A telescopic shaft turns the tool of a picking robot. This piece holds the shaft's ball-spline nut on top of a carbon tube. Heights count upward from the tube's top end.

- Tube: 20 mm outside, 17 inside, on the nut's axis. A loose liner inside it stands 0.7 proud and must not escape.
- Nut, put in from above: body 23 × 58 long, flange 43 across on top, with four M4 clearance holes on a 32 circle.
- The nut's 2 mm grease hole opens sideways, 8 under its flange, midway between two screws. An M6 nipple with a 5.5 mm thread must feed it from outside.
- A 13.6 mm spline slides right through.
- Torque 15 N m, reversing over 100 times a minute; the piece swings with the shaft, so keep it light.
- 200 a year.

Everything here is concentric, so the housing is turned from 6061-T6, with both bores on one axis.

The lower bore is 20.3 mm and takes 29 mm of tube, with 0.15 mm of epoxy all round. The glue sees 2 × 15,000 / (π × 20² × 28.5) = 0.8 MPa. A thin carbon tube would not bear screws. The upper bore is 23 mm and 59 mm deep, which leaves 1 mm between nut and tube end: the liner's 0.7 mm fits, and the nut shuts it in.

The outside follows the load to keep the weight down. Only the top 16 mm is as wide as the nut's flange, for M4 threads 11 mm deep and a flat seat for the nipple. The thinnest wall, 1.5 mm just above the tube, sees 15,000 × 13 / 17,400 = 11 MPa in torsion.

The part in FreeCAD (millimetres):

```python
"""Spline housing. Its lower end lies on z = 0, so the tube's top end is at z = 29."""

import math
import FreeCAD as App
import Part
from FreeCAD import Vector

PITCH = {3: 0.5, 4: 0.7, 5: 0.8, 6: 1, 8: 1.25, 10: 1.5, 12: 1.75, 16: 2}
TAP_DRILL = {3: 2.5, 4: 3.3, 5: 4.2, 6: 5, 8: 6.8, 10: 8.5, 12: 10.2, 16: 14}
LEAD_IN = 0.5
BOND = 0.3  # room for epoxy, on the diameter
TUBE_D = 20
NUT_D, NUT_LENGTH, NUT_FLANGE, NUT_CIRCLE = 23, 58, 43, 32
HOUSING_NOSE_D, HOUSING_NOSE_L, HOUSING_D = 26, 42, 29
HOUSING_TUBE_L, HOUSING_HEAD_L, NUT_THREAD_L, NUT_ROOM = 29, 16, 11, 1
NIPPLE_SEAT, NIPPLE_SEAT_D = 20.5, 10
HOUSING_L = HOUSING_TUBE_L + NUT_ROOM + NUT_LENGTH
GREASE_Z = HOUSING_L - HOUSING_HEAD_L / 2


def polar(radius, angle):
    return radius * math.cos(math.radians(angle)), radius * math.sin(math.radians(angle))


def bolt_circle(d, count, start=0, z=0):
    return [Vector(*polar(d / 2, start + 360 / count * k), z) for k in range(count)]


def turned(*points):
    """A turned piece from its (radius, z) outline."""
    outline = [Vector(r, 0, z) for r, z in points]
    section = Part.Face(Part.makePolygon(outline + outline[:1]))
    return section.revolve(Vector(0, 0, 0), Vector(0, 0, 1), 360)


def drill_depth(size, depth):
    return depth + 2.5 * PITCH[size]


def tapped(size, depth):
    """A blind tapped hole, going down from the origin."""
    major, core, floor = size / 2, TAP_DRILL[size] / 2, -drill_depth(size, depth)
    return turned((0, 0), (major, 0), (major, -depth), (core, -depth), (core, floor), (0, floor))


def seat(d, depth, lead_in=LEAD_IN):
    """A fitted bore with its lead-in, going down from the origin."""
    return turned((0, 0), (d / 2 + lead_in, 0), (d / 2, -lead_in), (d / 2, -depth), (0, -depth))


HOUSING_HEAD_Z = HOUSING_L - HOUSING_HEAD_L
HOUSING_OUTLINE = ((HOUSING_NOSE_D / 2 - 1, 0), (HOUSING_NOSE_D / 2, 1), (HOUSING_NOSE_D / 2, HOUSING_NOSE_L), (HOUSING_D / 2, HOUSING_NOSE_L + 4),
                   (HOUSING_D / 2, HOUSING_HEAD_Z - (NUT_FLANGE - HOUSING_D) / 2), (NUT_FLANGE / 2, HOUSING_HEAD_Z), (NUT_FLANGE / 2, HOUSING_L - LEAD_IN), (NUT_FLANGE / 2 - LEAD_IN, HOUSING_L))
NUT_SCREWS = bolt_circle(NUT_CIRCLE, 4, 45, HOUSING_L)

# The nut goes in from above and shuts the tube's liner in; nothing stops the spline from being drawn out of it
housing = turned((0, 0), *HOUSING_OUTLINE, (0, HOUSING_L))
housing = housing.cut(seat(TUBE_D + BOND, HOUSING_TUBE_L).rotated(Vector(0, 0, 0), Vector(1, 0, 0), 180))
housing = housing.cut(seat(NUT_D, HOUSING_L - HOUSING_TUBE_L).translated(Vector(0, 0, HOUSING_L)))
for position in NUT_SCREWS:
    housing = housing.cut(tapped(4, NUT_THREAD_L).translated(position))
housing = housing.cut(Part.makeCylinder(6 / 2, NUT_FLANGE, Vector(0, 0, GREASE_Z), Vector(1, 0, 0)))
housing = housing.cut(Part.makeCylinder(NIPPLE_SEAT_D / 2, NUT_FLANGE, Vector(NIPPLE_SEAT, 0, GREASE_Z), Vector(1, 0, 0)))

result = housing
Part.show(result)
```
